Four fans stand one above another in a cooler door. Each needs a floor under its compartment, so that a stopped fan does not feed its neighbour. All four floors should be the same piece. Measure x from the door's centre and y forward from the rack's face.

The shell's inner faces are at y 234.2 beyond x ±208.7, and at x ±208.7 forward of that. The coil's fins end at y 180. Beside the lowest floor a tray's wall reaches y 193. Foam strips beside the coil begin at x -236.4 and 266.4.

The fan panel's back lies at y 283.5. It is screwed on from the aisle with M5 at x ±180, 12 below the floor, and loads each floor with about 50 N. A wiring loom passes the upper three floors at x -198, y 221 in a grommet for a 28 hole. The fans can make 180 Pa. 2,400 a year.

At 180 Pa the plate, about 0.04 m², carries only 7 N, so the panel's weight and the welding decide the sheet: 1.5 mm DC01, laser-cut, folded, welded into the shell and coated with it.

The outline follows the shell at the front and stops 1 short of the foam strips at the sides. Its rear edge is at y 194, because the lowest one has to clear the tray's wall. One shape for all four means that the others also end there, 14 short of the fins. Left bare, that gap would be 14 × 501, or 70 cm², beside a plate of 395 cm², and a stopped fan would feed its neighbour through it. I keep the single part, and each of the upper three gets a foam strip, 500 long, 25 wide and 8 thick, glued on top along the rear edge once the shell is coated and before the coil goes in, so that it overhangs by 16 and is squeezed by 2 against the fins. The plate also ends 3 short of the fan panel, and the slot beside the tabs, about 11 cm², would feed the neighbour in the same way. Each floor therefore gets a second strip, 417 long, 15 wide and 5 thick, glued on top along the front edge so that it overhangs by 5 and the fan panel squeezes it by 2.

Two tabs, 30 wide and 24 deep, fold down at x ±180 against the back of the fan panel. Each has a 6.4 hole for an M5 clinch nut, since the screws come from the aisle. The 28 loom hole sits in the rear corner, with about 4.7 of metal left at the shell's step. No loom passes the lowest floor, so a blind grommet closes its hole.

The model, in CadQuery, of the steel part alone, without the foam strips and grommets that are fitted after coating:

```python
"""Baffle. Seen from the aisle, x runs to the right. y runs toward the rack, so the brief's y is negative here. z = 0 is the plate's underside."""

import math

import cadquery as cq

GASKET_W = 14
T, FOLD_R = 1.5, 3
FRONT_Y = -235
WALL_X = 209.5
PANEL_Y = -285
PANEL_SCREW_X = 180
BAFFLE_RISE, TAB_W, TAB_H = 12, 30, 24
LOOM_X = -198
LOOM_Y = -221
LOOM_D = 28  # on the lowest floor a blind grommet closes this hole
COIL_X = 15
FIN_T = 0.2
FIN_PITCH = 1.5
FIN_WALLS = 344
FIN_SPAN = (FIN_WALLS - 1) * FIN_PITCH + FIN_T
TRAY_T = 2
TRAY_FRONT = -192
CLINCH = {3: (4.2, 6.3, 1.5), 5: (6.4, 8.7, 2), 6: (8.7, 11, 4)}  # shank, body, height


def holes(plane, points, d, depth=8):
    """Holes through the wall that lies in a plane."""
    return plane.pushPoints(points).circle(d / 2).extrude(depth, both=True)


def deck(front):
    """The plate inside the door, from the tray to y = front."""
    back = TRAY_FRONT - TRAY_T
    step = FRONT_Y + T / 2
    wall = WALL_X - T / 2
    left = COIL_X - (FIN_SPAN - GASKET_W) / 2
    right = COIL_X + (FIN_SPAN - GASKET_W) / 2
    return (
        cq.Workplane("XY")
        .polyline([
            (left, back), (left, step), (-wall, step), (-wall, front),
            (wall, front), (wall, step), (right, step), (right, back),
        ])
        .close()
        .extrude(T)
        .edges("|Z")
        .filter(lambda e: abs(e.Center().x) < WALL_X and e.Center().y > FRONT_Y)
        .fillet(FOLD_R + 1)
    )


def panel_tab(x):
    """A tab, folded down, that carries the fan panel."""
    inner, outer = T, 2 * T  # bend radii
    s = math.sqrt(0.5)
    return (
        cq.Workplane("YZ", origin=(x - TAB_W / 2, PANEL_Y + 3 * T, 0))
        .moveTo(0, T)
        .threePointArc((-outer * s, outer * s - inner), (-outer, -inner))
        .lineTo(-outer, T - TAB_H)
        .lineTo(-inner, T - TAB_H)
        .lineTo(-inner, -inner)
        .threePointArc((-inner * s, inner * s - inner), (0, 0))
        .close()
        .extrude(TAB_W)
    )


# After coating, foam strips on top close the gaps to the fan panel and, on the upper three floors, to the fins
piece = deck(PANEL_Y + 3 * T)
for x in (-PANEL_SCREW_X, PANEL_SCREW_X):
    piece = piece.union(panel_tab(x))

upright = cq.Workplane("XZ", origin=(0, PANEL_Y, 0))
screws = [(x, -BAFFLE_RISE) for x in (-PANEL_SCREW_X, PANEL_SCREW_X)]
piece = piece.cut(holes(upright, screws, CLINCH[5][0]))
piece = piece.cut(holes(cq.Workplane("XY"), [(LOOM_X, LOOM_Y)], LOOM_D))

result = piece
```
